Design the turning half of a hand coffee grinder's burr pair. It hangs on an upright steel shaft, 8.95 mm across, inside a fixed ring, and turns clockwise, seen from above. Heights are from the ring's lower face.
- The ring's bore is 34 mm at the lower face, 29.2 mm from 9 to 13 mm up, then opens to 44 mm at 20.6 mm. It has ten coarse flutes and, lower down, 40 fine saw teeth.
- The shaft's bearing ends 20.8 mm up; stay below it at every setting.
- The drawer's edge is 21.5 mm below the ring.
- The shaft can be set anywhere over 5.7 mm of height. That must take the exit gap from closed to at least 1.5 mm.
- Whole roasted beans, about 10 × 7 × 5 mm, arrive from above and must be drawn in.
- Jam torque is 5 N·m; the burr may neither turn nor slide on the shaft.
- Dry, food contact, 20,000 a year.

A cone with 20° sides turns shaft height into gap: 5.7 mm × tan 20° = 2.1 mm. Its foot is 34.2 mm across, just over the ring's bore, so raising it closes the gap fully. It is 20 mm tall, and with the burrs touching its top is still 1 mm under the bearing.

Five deep gullets carry beans down. Beside the ring's narrow waist they leave about 7 mm, enough for a bean on its side. Between them and at the foot are 42 saw teeth, 0.6 mm deep; against 40 in the ring, only two pairs line up at once, which evens out the torque.

The teeth all draw along the axis, so the burr is pressed from powder and sintered; the cross hole is then drilled, the burr hardened, and the bore ground. A 1.5 mm foot, plain but for the top 0.5 mm where the saw teeth run out, gives the punch a place to enter the die. A 16 mm hub below takes a 3 mm spring pin through the shaft: 5000/8.95 = 560 N on each shear plane, against about 3 kN.

The part in FreeCAD (millimetres):

```python
"""Inner burr; z = 0 at the foot of the cone, which hangs 0.3 to 6 mm below the ring's lower face."""

from math import cos, radians, sin, tan
import FreeCAD as App
import Part
from FreeCAD import Vector

BEARING_D = 9
CONE_R, CONE_H, CONE_ANGLE = 17.1, 20, 20
LAND_H = 1.5  # a foot under the cone, plain in its lower 1 mm, where the punch enters the die
HUB_D, HUB_H, CROSS_PIN_Z = 16, 9.5, -5.5
CROSS_PIN_D = 3
CONE_FLUTES = [(42, [(17.2, 0.3, -0.7), (15.8, 0, 2), (8.7, -1.9, 21)], 60, 13, 1, 0),  # saw teeth, 0.6 deep; they run out at the foot, for a fine grind
               (5, [(16.2, 0.7, 3.7), (7, -1.6, 12), (5.9, -1.9, 21)], 60, 15, 8, 0.6)]  # feed gullets, which take whole beans down into the waist
HUB_FILLET = 1


def flute(root, face_slope, back_slope, reach, root_r):
    """A vee along a root line: a steep cutting face and a long back."""
    back = Vector(reach, -reach / tan(radians(back_slope)), 0)
    face = Vector(reach, reach / tan(radians(face_slope)), 0)
    if root_r:
        half_angle = radians(180 - face_slope - back_slope) / 2
        bisector = radians(back_slope - face_slope) / 2
        back_tangent = Vector(back).normalize() * (root_r / tan(half_angle))
        face_tangent = Vector(face).normalize() * (root_r / tan(half_angle))
        middle = Vector(cos(bisector), sin(bisector), 0) * (root_r / sin(half_angle) - root_r)
        vee = Part.Wire([
            Part.makePolygon([back_tangent, back, face, face_tangent]),
            Part.Arc(face_tangent, middle, back_tangent).toShape(),
        ])
    else:
        vee = Part.makePolygon([Vector(0, 0, 0), back, face, Vector(0, 0, 0)])
    section = Part.Face(vee)
    points = [Vector(*p) for p in root]
    grooves = [section.translated(start).extrude(end - start) for start, end in zip(points, points[1:])]
    return grooves[0].fuse(grooves[1:]).removeSplitter()


def fluted(blank, flutes):
    burr = blank
    for count, *shape in flutes:
        groove = flute(*shape)
        burr = burr.cut([groove.rotated(Vector(0, 0, 0), Vector(0, 0, 1), i * 360 / count) for i in range(count)]).removeSplitter()
    return burr


def inner_burr_blank():
    tip_r = CONE_R - CONE_H * tan(radians(CONE_ANGLE))
    hub_top = Vector(HUB_D / 2, 0, -LAND_H - HUB_FILLET)
    land_start = Vector(HUB_D / 2 + HUB_FILLET, 0, -LAND_H)
    fillet_middle = Vector(
        HUB_D / 2 + HUB_FILLET * (1 - cos(radians(45))),
        0,
        -LAND_H - HUB_FILLET * (1 - sin(radians(45))),
    )
    profile = Part.Wire([
        Part.makePolygon([Vector(0, 0, -HUB_H), Vector(HUB_D / 2, 0, -HUB_H), hub_top]),
        Part.Arc(hub_top, fillet_middle, land_start).toShape(),
        Part.makePolygon([
            land_start,
            Vector(CONE_R, 0, -LAND_H),
            Vector(CONE_R, 0, 0),
            Vector(tip_r, 0, CONE_H),
            Vector(0, 0, CONE_H),
            Vector(0, 0, -HUB_H),
        ]),
    ])
    cone = Part.Face(profile).revolve(Vector(0, 0, 0), Vector(0, 0, 1), 360)
    return fluted(cone, CONE_FLUTES)


cross_pin = Part.makeCylinder(CROSS_PIN_D / 2, 2 * HUB_D, Vector(-HUB_D, 0, CROSS_PIN_Z), Vector(1, 0, 0))
bore = Part.makeCylinder(BEARING_D / 2, HUB_H + CONE_H, Vector(0, 0, -HUB_H))

result = inner_burr_blank().cut(bore).cut(cross_pin).removeSplitter()
Part.show(result)
```
